- Job: seal the supply cable where it enters the foot of a robot arm.
- Datum: the foot's sole, which is 149 mm across, and its centre.
- Notch in the foot: 15 mm wide, straight sides up from the sole, closed by a half circle whose centre is 11.7 mm up. It runs radially from the foot's 106 mm bore to its outside. The grommet may stand up to 2 mm into the bore.
- Cable: 12 mm round, on the half circle's centre. It is threaded through before its plug goes on, and a clip inside takes its pull.
- Cover: it lies in a rebate 118 mm across and 4.5 mm deep in the sole. Its foam gasket, 107 to 117.4 mm across, presses upward on the rebate's floor and needs an unbroken seat across the notch.
- Dust and coolant mist, IP54, 0 to 40 °C.
- 2,000 a year, one per arm.

The grommet closes two leaks: round the cable, and over the gasket where the notch interrupts its seat. I chose NBR of 50 to 60 Shore A, which is soft enough to follow the cable's jacket and withstands the mineral oil that coolant mist carries. EPDM would swell and soften in it. The cover's gasket meets the same mist, so I ask its designer for closed-cell NBR foam in place of EPDM foam, at the same size.

Its outline is the notch's own, 15 mm wide with a round top. That gives it no squeeze of its own against the metal, so it is glued into the notch along its sides and top, which seals it there and holds it. It is 22 mm long, from 52 to 74 mm off the centre, so it ends about flush with the foot's outside and stands at most 1 mm into the bore. The hole is 11.4 mm for the 12 mm cable, which squeezes the rubber by 0.3 mm all round.

Inside the 118 mm rebate the underside steps up by 4.5 mm. That carries the gasket's seat across the notch at the same height as the metal beside it. The step leaves 1.5 mm of rubber under the hole, the thinnest place; the sides and top have 1.8 mm. Outside the rebate the rubber reaches down to the sole and fills the notch.

CAD program (build123d, mm):

```python
"""Cable grommet, pressed in NBR of 50 to 60 Shore A, which withstands the oil in coolant mist."""

from build123d import *

FOOT = 149
BASE_CORE = 104
REBATE = 118
REBATE_DEPTH = 4.5
CABLE = 12
CABLE_Z = 11.7
NOTCH = 15
GROMMET_GRIP = 0.6
HERE = Location()
DOWN = (Align.CENTER, Align.CENTER, Align.MAX)


def at_z(z):
    return Pos(0, 0, z)


def circle_of(d, count, start, z, face=HERE):
    """Places on a circle, looking along +z unless face turns them."""
    return [Rot(0, 0, start + 360 * k / count) * Pos(d / 2, 0, z) * face for k in range(count)]


def star_of(r, count, start, z):
    """Places round a cylinder, looking outward."""
    return circle_of(2 * r, count, start, z, Rot(0, 90, 0))


def drill(places, d, depth):
    with Locations(*places):
        Cylinder(d / 2, depth, align=DOWN, mode=Mode.SUBTRACT)


def notch_outline(r):
    with BuildSketch(Plane.YZ.offset(r)) as arch:
        with Locations((0, CABLE_Z)):
            Circle(NOTCH / 2)
            Rectangle(NOTCH, CABLE_Z, align=(Align.CENTER, Align.MAX))
    return arch.sketch


with BuildPart() as grommet:
    extrude(notch_outline(BASE_CORE / 2), (FOOT - BASE_CORE) / 2 - 0.5)
    drill([at_z(REBATE_DEPTH)], REBATE, REBATE_DEPTH)  # carries the gasket's seat across the notch
    drill(star_of(FOOT / 2, 1, 0, CABLE_Z), CABLE - GROMMET_GRIP, FOOT / 2)

result = grommet.part
```
